A shaker platform of about 2 kg, load included, circles at 1 mm radius on three identical eccentric shafts at up to 1,500 rpm. Each shaft needs a weight that cancels a third of the imbalance.

- Imbalance wanted: about 670 g mm per shaft, opposite the crank, within 10%.
- Shaft: 14 mm diameter. A flat 4.2 mm high lies on the crank's side, 6 mm from the axis; it fixes angle and height.
- From the flat's middle, the nearest part below is 5 mm away and the moving carrier is 7 mm above.
- Nothing may reach further than 33 mm from the axis.
- It must come off for service and be set again without measuring.
- Dry, indoors, near 40 C.
- 6,000 a year.

The height is tight, so the imbalance has to come from radius and density. Aluminium 10 mm thick would need a radius of 34 mm, which is over the limit. Mild steel fits easily.

The plan is a half disc of 26.5 mm radius on a round hub of 13 mm radius, 8 mm thick. Only the half disc outside the hub counts: 2/3 x (26.5³ - 13³) x 8 x 0.00785 = 687 g mm, 3% over the target. The thickness leaves 1 mm below and 3 mm above.

A flat profile like this is cut from plate by laser. The bore is then reamed to 14.03 mm, so that it slides on without play that would shift the balance. An M4 hole through the hub, on the side away from the half disc, takes a set screw. Its tip enters the shaft's flat and so sets angle and height together.

CAD program (CadQuery, mm):

```python
"""Counterweight; z = 0 is its underside, 4 mm below the middle of the shaft's flat, and the crank's side is +x."""

import cadquery as cq

SHAFT_D = 14
WEIGHT_R = 26.5
WEIGHT_T = 8
HUB_R = 13
SLIP_FIT = 0.03


def set_screw_hole(z):
    return (
        cq.Workplane("YZ", origin=(0, 0, z))
        .circle(2)  # M4
        .extrude(HUB_R + 1)
    )


weight = (
    cq.Workplane("XY")
    .moveTo(0, HUB_R)
    .lineTo(0, WEIGHT_R)
    .threePointArc((-WEIGHT_R, 0), (0, -WEIGHT_R))
    .lineTo(0, -HUB_R)
    .threePointArc((HUB_R, 0), (0, HUB_R))
    .close()
    .extrude(WEIGHT_T)
    .edges("|Z")
    .fillet(2)
    .faces(">Z")
    .workplane(origin=(0, 0, 0))
    .hole(SHAFT_D + SLIP_FIT)
    .cut(set_screw_hole(WEIGHT_T / 2))
)

result = weight
```
